Job: carry a servo motor's torque into the first gear stage of a robot's shoulder reducer.

All distances run from the motor's flange face. The motor shaft is 32 mm, from a shoulder at 8 to its tip at 54, with a 10 mm key and an M10 thread in its end. A shaft seal 48 x 70 x 10 sits from 12 to 22 and keeps the reducer's grease out of the motor. Beyond it the way in is a 54 mm hole. Three wheels of module 1.5 and 74 teeth, on a 141 mm circle, wait from 143 to 157.

The motor gives 30 N m, with peaks of 73, and runs up to 3,700 rpm in both directions without lost motion. The part goes in through the seal together with the motor. 400 a year.

The wheels' circle fixes the pinion: 141 / 1.5 = 94 teeth in all, less 74, leaves 20. Its 33 mm tip passes through the 48 mm seal. The teeth run from 142 to 158, 1 mm past the wheels on both sides.

At the peak each mesh carries 73 / 0.015 / 3 = 1.6 kN, about 240 MPa at the tooth root, so I choose 16MnCr5, hobbed and case-hardened. The same hardness serves the seal, whose lip runs at 9.3 m/s on a ground 48 mm sleeve.

The sleeve's leading edge meets that lip while the motor is still 44 mm from its seat and not yet centred. A plain 0.5 mm chamfer would start at 47 mm, about the lip's free size, and could cut it. So this edge has a 20° lead-in from 44.5 mm up to 48, 4.8 mm long, with its corners rounded to 1 mm.

Between sleeve and teeth the shank is 26 mm, just under the teeth's root circle, so the hob runs out freely. An 11 mm bore lets a long M10 screw clamp the gear onto the shaft from its tip. The bore also leads round the seal to the motor, so a bonded sealing washer, 10.7 x 16 x 1.5, goes under the screw's head to keep the grease out. At 73 N m the shank sees 22 MPa.

The keyway is slotted in a blind bore, so it ends in a 6 mm wide groove where the tool can run out.

CAD program (build123d, mm):

```python
"""Input gear."""

import math
from typing import NamedTuple
from build123d import *

WAYS = {"+X": (1, 0, 0), "-X": (-1, 0, 0), "+Y": (0, 1, 0), "-Y": (0, -1, 0), "+Z": (0, 0, 1), "-Z": (0, 0, -1)}


def facing(way, x=0, y=0, z=0):
    """The plane through a point that looks along an axis; on upright planes the second coordinate is the height."""
    across = {"+X": "+Y", "-X": "-Y", "+Y": "-X"}.get(way, "+X")
    return Plane((x, y, z), WAYS[across], WAYS[way])


def polar(r, angle):
    return r * math.cos(math.radians(angle)), r * math.sin(math.radians(angle))


def corners(w, h, x=0, y=0):
    return [(x + i * w / 2, y + j * h / 2) for i, j in ((-1, -1), (1, -1), (1, 1), (-1, 1))]


def moved(plane, x=0, y=0, z=0):
    return Plane(plane.from_local_coords((x, y, z)), plane.x_dir, plane.z_dir)


class Seat(NamedTuple):
    """A machined round recess with a flat floor, and a lead-in at its mouth."""
    at: Plane
    d: float
    depth: float
    lead: float = 0


class Groove(NamedTuple):
    """A groove in a bore, from the plane inward."""
    at: Plane
    d: float
    width: float


class Rings(NamedTuple):
    """A bearing or a seal."""
    bore: float
    d: float
    width: float


class Round(NamedTuple):
    """A turned shape along z from start: its steps outside and inside, each (diameter, up to z), and the chamfer on its edges."""
    start: float
    outside: list
    inside: list = ()
    edge: float = 0.5


class Motor(NamedTuple):
    """A servo motor; shoulder and tip count from its flange face."""
    square: float
    corner: float
    flange: float
    length: float
    cap: float
    spigot: float
    pcd: float
    screw: float
    shaft: float
    shoulder: float
    tip: float
    key: float
    end_screw: float


PITCH = {3: 0.5, 4: 0.7, 5: 0.8, 6: 1, 8: 1.25, 10: 1.5, 12: 1.75, 16: 1.5, 20: 2.5}  # M16 is the fine thread of cable glands
CLEAR = {3: 3.4, 4: 4.5, 5: 5.5, 6: 6.6, 8: 9, 10: 11, 12: 13.5, 16: 17.5, 20: 24}
KEY_PROUD = {5: 2, 6: 2.5, 8: 3, 10: 3}
KEY_TOP_PLAY = 0.3
BACKLASH = 0.1
MAIN_MOTOR = Motor(175, 52, 20, 238, 38, 114.3, 200, 12, 32, 8, 54, 10, 10)
INPUT_SEAL = Rings(48, 70, 10)
INPUT_TIP = 158
J2_STAGE, J3_STAGE = (1.5, 20, 74), (2, 18, 54)  # module, pinion's teeth and wheels' teeth of two first stages; this gear is the pinion of J2_STAGE


def turned(profile, at=Plane.XY, mode=Mode.ADD):
    """Revolves (radius, height) corners about the plane's axis; a third number rounds that corner."""
    revolve(outline(profile, Plane(at.origin, at.x_dir, -at.y_dir)), Axis(at.origin, at.z_dir), mode=mode)


def outline(points, at=Plane.XY):
    """A sketch through corners; a third number rounds that corner."""
    with BuildSketch(at) as sketch:
        with BuildLine():
            Polyline([p[:2] for p in points], close=True)
        make_face()
        for p in points:
            if len(p) > 2:
                fillet(sketch.vertices().sort_by_distance((*p[:2], 0))[0], p[2])
    return sketch.sketch


def prism(points, at, height, taper=0, mode=Mode.ADD):
    """Extrudes an outline along the plane's axis."""
    face = outline(points, at).face()
    way = at.z_dir * math.copysign(1, height)
    extrude(face if face.normal_at().dot(way) > 0 else -face, abs(height), dir=way, taper=taper, mode=mode)


def block(at, w, h, height, r=0, taper=0, mode=Mode.ADD):
    """A rectangle, with rounded corners if r is given, extruded from the plane."""
    prism([(*p, r) if r else p for p in corners(w, h)], at, height, taper, mode)


def stepped(start, steps, edge):
    """(radius, z) corners along a row of steps; a positive edge chamfers outside corners, a negative one the mouths of a bore."""
    points = []
    for k, (d, end) in enumerate(steps):
        before, after = (d and (not 0 <= j < len(steps) or edge > 0 and d - steps[j][0] > 3 * edge) for j in (k - 1, k + 1))
        points += [(d / 2 - edge, start), (d / 2, start + abs(edge))] if before else [(d / 2, start)]
        points += [(d / 2, end - abs(edge)), (d / 2 - edge, end)] if after else [(d / 2, end)]
        start = end
    return points


def round_sides(shape):
    """The outside and the inside of a turned shape, each with z rising."""
    return stepped(shape.start, shape.outside, shape.edge), stepped(shape.start, shape.inside or [(0, shape.outside[-1][1])], -shape.edge)


def lathe_body(shape, at=Plane.XY):
    outside, inside = round_sides(shape) if isinstance(shape, Round) else shape
    turned(outside + inside[::-1], at)


def tip_d(module, teeth):
    return module * (teeth + 2)


def half_tooth(module, teeth, r):
    """Half the angle, in radians, that an involute tooth of 20 degrees takes at radius r."""
    pitch, involute = module * teeth / 2, lambda a: math.tan(a) - a
    base = pitch * math.cos(math.radians(20))
    return (math.pi * module / 2 - BACKLASH) / (2 * pitch) + involute(math.radians(20)) - involute(math.acos(min(base / r, 1)))


def spur_teeth(module, teeth, z0, z1):
    """Cuts the gaps of a spur gear; a tooth stands on +x."""
    root, tip = module * (teeth / 2 - 1.25), module * (teeth / 2 + 1.1)
    radii = [root + (tip - root) * k / 5 for k in range(6)]
    flanks = [[polar(r, way * math.degrees(math.pi / teeth - half_tooth(module, teeth, r))) for r in radii] for way in (-1, 1)]
    with BuildSketch(Plane.XY.offset(z0)) as gap:
        with BuildLine():
            for flank in flanks:
                Spline(flank)
            Line(flanks[0][0], flanks[1][0])
            Polyline(flanks[0][-1], (tip + 1, 0), flanks[1][-1])
        make_face()
    cutter = extrude(gap.sketch, z1 - z0, dir=(0, 0, 1), mode=Mode.PRIVATE)
    with PolarLocations(0, teeth, 180 / teeth):
        add(cutter, mode=Mode.SUBTRACT)


def keyway(bore, width, z0, z1):
    """A hub's keyway, on +x."""
    reach = bore / 2 + KEY_PROUD[width] + KEY_TOP_PLAY
    block(facing("+Z", reach / 2, 0, z0), reach, width, z1 - z0, mode=Mode.SUBTRACT)


def drill_point(d):
    return d / 2 / math.tan(math.radians(59))


def drilled_depth(holes):
    """How deep the drill goes with its full diameter."""
    return holes.depth + {"tap": 3 * PITCH.get(holes.d, 0), "ream": 2}.get(holes.kind, 0)


def cut_profile(cut):
    """What a machined feature takes away, as (radius, height) corners."""
    r = cut.d / 2
    if isinstance(cut, Groove):
        return [(0, 0), (r, 0), (r, -cut.width), (0, -cut.width)]
    if isinstance(cut, Seat):
        return [(0, 0), (r + cut.lead, 0), *([(r, -cut.lead)] if cut.lead else []), (r, -cut.depth), (0, -cut.depth)]
    mouth = [(cut.cbore[0] / 2, 0), (cut.cbore[0] / 2, -cut.cbore[1]), (r, -cut.cbore[1])] if cut.cbore else [(r, 0)]
    if cut.kind == "blind":
        return [(0, 0), *mouth, (r, -cut.depth), (0, -cut.depth - drill_point(cut.d))]
    if cut.kind in ("tap", "ream"):
        core, deep = r - (PITCH[cut.d] if cut.kind == "tap" else 0.08) / 2, drilled_depth(cut)
        return [(0, 0), *mouth, (r, -cut.depth), (core, -cut.depth), (core, -deep), (0, -deep - drill_point(2 * core))]
    return [(0, 0), *mouth, (r, -cut.depth), (0, -cut.depth)]


def machine(*cuts):
    """Takes seats, grooves and holes out of the piece that is being built."""
    for cut in cuts:
        with BuildPart() as tool:
            turned(cut_profile(cut))
        spots = [(0, 0)] if isinstance(cut, (Seat, Groove)) else cut.spots
        add([moved(cut.at, *p).location * tool.part for p in spots], mode=Mode.SUBTRACT)


SLEEVE_END, GEAR_FACE = 66, 16
MOTOR_BORE = (MAIN_MOTOR.shaft, MAIN_MOTOR.tip + 2)
J2_INPUT_TEETH, J3_INPUT_TEETH = ((module, teeth, INPUT_TIP - GEAR_FACE, INPUT_TIP) for module, teeth, _ in (J2_STAGE, J3_STAGE))
J2_INPUT_GEAR, J3_INPUT_GEAR = (Round(MAIN_MOTOR.shoulder, [(INPUT_SEAL.bore, SLEEVE_END), (shank, z0), (tip_d(module, teeth), z1)], [MOTOR_BORE, (CLEAR[10], z1)])
                                for shank, (module, teeth, z0, z1) in ((26, J2_INPUT_TEETH), (30, J3_INPUT_TEETH)))
MOTOR_KEYWAY = (MAIN_MOTOR.shaft, MAIN_MOTOR.key, MAIN_MOTOR.shoulder, MAIN_MOTOR.tip - 2)
KEYWAY_RELIEF = Groove(Plane.XY.offset(MOTOR_BORE[1]), 40.5, 6)  # the slotting tool runs out into it


def spur_gear(blank, *rows, hub=None):
    with BuildPart() as gear:
        lathe_body(blank)
        for row in rows:
            spur_teeth(*row)
        if hub:
            keyway(*hub)
    return gear.part


LEAD_IN_D, LEAD_IN_LEN = 44.5, 4.8  # 20 degrees, with rounded corners, so that the sleeve opens the seal's lip and doesn't cut it
outside, inside = round_sides(J2_INPUT_GEAR)
outside[2:4] = [(INPUT_SEAL.bore / 2, SLEEVE_END - LEAD_IN_LEN, 1), (LEAD_IN_D / 2, SLEEVE_END, 1)]  # in place of the chamfer at the sleeve's end
blank = outside, inside
teeth = J2_INPUT_TEETH

with BuildPart() as gear:
    add(spur_gear(blank, teeth, hub=MOTOR_KEYWAY))
    machine(KEYWAY_RELIEF)

result = gear.part
```
